- Keeps a toothed belt from running off the side of a small motor pulley; one is needed at each end of the teeth.
- Datum: pulley axis, end face of the teeth.
- At each end the pulley has a Ø22.04 spigot, 1 mm long, to carry the part.
- Tooth tips are at Ø26; the back of the belt runs at Ø28.5.
- Three spacers round the pulley leave a free circle of Ø32.
- The belt pulls 72 N at peak and only brushes the sides. The pulley turns at up to 6,300 rpm and reverses constantly.
- Dry, inside a closed arm.
- 1,000 a year.

A ring 1 mm thick covers the job. Its outside, Ø29, stands 0.25 mm above the back of the belt, so the belt can't climb over it, and stays 1.5 mm clear of the spacers.

The bore is Ø22 on a Ø22.04 spigot: a press fit, secured with retaining compound, because reversing at speed would work a loose ring free. Made apart from the pulley, the ring leaves the teeth open at both ends while they are hobbed; a solid flange would stand in the cutter's way.

The press fit needs a true bore, so I turn the ring from free-cutting bar, bore it and part it off, rather than punch it from sheet. Tumbling takes off the burrs that would cut the belt, and the steel is blackened.

CAD program (build123d, mm):

```python
"""Large flange."""

from build123d import *

GUIDE_T = 1
LARGE_GUIDE = (22, 29)


def polygon(points):
    return Face(Wire.make_polygon(points))


def chamfered(points):
    """The corners of a profile; a third number breaks that corner by so much."""
    corners = []
    for before, here, after in zip([points[-1], *points], points, [*points[1:], points[0]]):
        p = Vector(*here[:2])
        corners += [tuple(p + (Vector(*q[:2]) - p).normalized() * here[2])[:2] for q in (before, after)] if len(here) > 2 else [here]
    return corners


def section(points):
    """Half the section of a round piece, from (radius, z)."""
    return polygon([(r, 0, z) for r, z in chamfered(points)])


def tube(bore, outside, low, high, edge=()):
    return [(bore / 2, low, *edge), (outside / 2, low, *edge), (outside / 2, high, *edge), (bore / 2, high, *edge)]


def cut(*groups):
    """Takes holes out of the part that is being built."""
    for holes in groups:
        with Locations(*holes.seats()):
            add(Solid.revolve(section(holes.profile()), 360, Axis.Z), mode=Mode.SUBTRACT)


def turned(points, *holes):
    with BuildPart() as piece:
        revolve(section(points), Axis.Z)
        cut(*holes)
    return piece.part


LARGE_GUIDE_SECTION = tube(*LARGE_GUIDE, 0, GUIDE_T)

result = turned(LARGE_GUIDE_SECTION)
```
